Skirted 96-well PCR plates are too soft to be heat sealed standing on their skirts. This support carries one under its deck. Datum: centre of the underside.

- Stands in a holder made for the ANSI/SLAS base, 127.76 × 85.48 mm with 3.18 mm corners. The holder's rim runs all round and stands 2.5 mm above the support's underside.
- The plate's deck lies 14.3 mm above its skirt's lower edge. Inside, the skirt is 120.5 × 78.5 mm.
- 8 × 12 wells at 9 mm pitch, centred; 6.2 mm in diameter under the deck, tapering, 12.5 mm long. Other makes reach 20 mm. No well may stand on its tip.
- 500 N downwards on the deck.
- Fingertips must get under the skirt at both short ends.
- Put in and taken out by hand; autoclaved.
- 1,000 a year.

Wells of 20 mm have to hang free, so the support is 21.9 mm high and its 96 holes go right through. They are 6.4 mm in diameter, 0.1 mm clear of the wells all round, with a lead-in opening to 7.4 mm. That leaves 1.6 mm of metal between neighbours at the top. The remaining face, about 4,000 mm², carries 500 N at 0.13 MPa.

The raised deck, 110 × 74 mm, fits inside the skirt. The foot below it has the standard outline and is 6.1 mm high, so the skirt hangs 1.5 mm above it and the load stays on the deck. A recess 40 mm wide at each end goes down to 2.4 mm, giving fingertips 5.2 mm under the skirt, and 5.1 mm where they come in over the holder's rim.

It is milled from 6061-T6, which stands the heat of the autoclave and stays flat where a plastic could creep.

The part in CadQuery (millimetres):

```python
"""Adapter."""

import cadquery as cq

SBS, SBS_R, WELL_PITCH = (127.76, 85.48), 3.18, 9  # ANSI/SLAS 1 and 4
ADAPTER_FOOT, DECK, WELL_HOLE, WELL_LEAD = 6.1, (110, 74, 15.8), 6.4, 0.5  # SBS flange
FINGER_X, FINGER_RECESS, FINGER_Z = 67, (20, 40, 6), 2.41

foot = cq.Workplane("XY").rect(*SBS).extrude(ADAPTER_FOOT).edges("|Z").fillet(SBS_R)
recesses = (
    cq.Workplane("XY", origin=(0, 0, FINGER_Z))
    .pushPoints([(-FINGER_X, 0), (FINGER_X, 0)])
    .rect(*FINGER_RECESS[:2])
    .extrude(ADAPTER_FOOT)
    .edges("|Z")
    .fillet(FINGER_RECESS[2])
)
deck = (  # carries the PCR plate inside its skirt
    cq.Workplane("XY", origin=(0, 0, ADAPTER_FOOT))
    .rect(*DECK[:2])
    .extrude(DECK[2])
    .edges("|Z")
    .fillet(SBS_R)
)

result = (
    foot.cut(recesses)
    .union(deck)
    .faces(">Z")
    .workplane(origin=(0, 0, 0))
    .rarray(WELL_PITCH, WELL_PITCH, 12, 8)
    .cskHole(WELL_HOLE, WELL_HOLE + 2 * WELL_LEAD, 90)  # through, so that no well stands on its tip
)
```
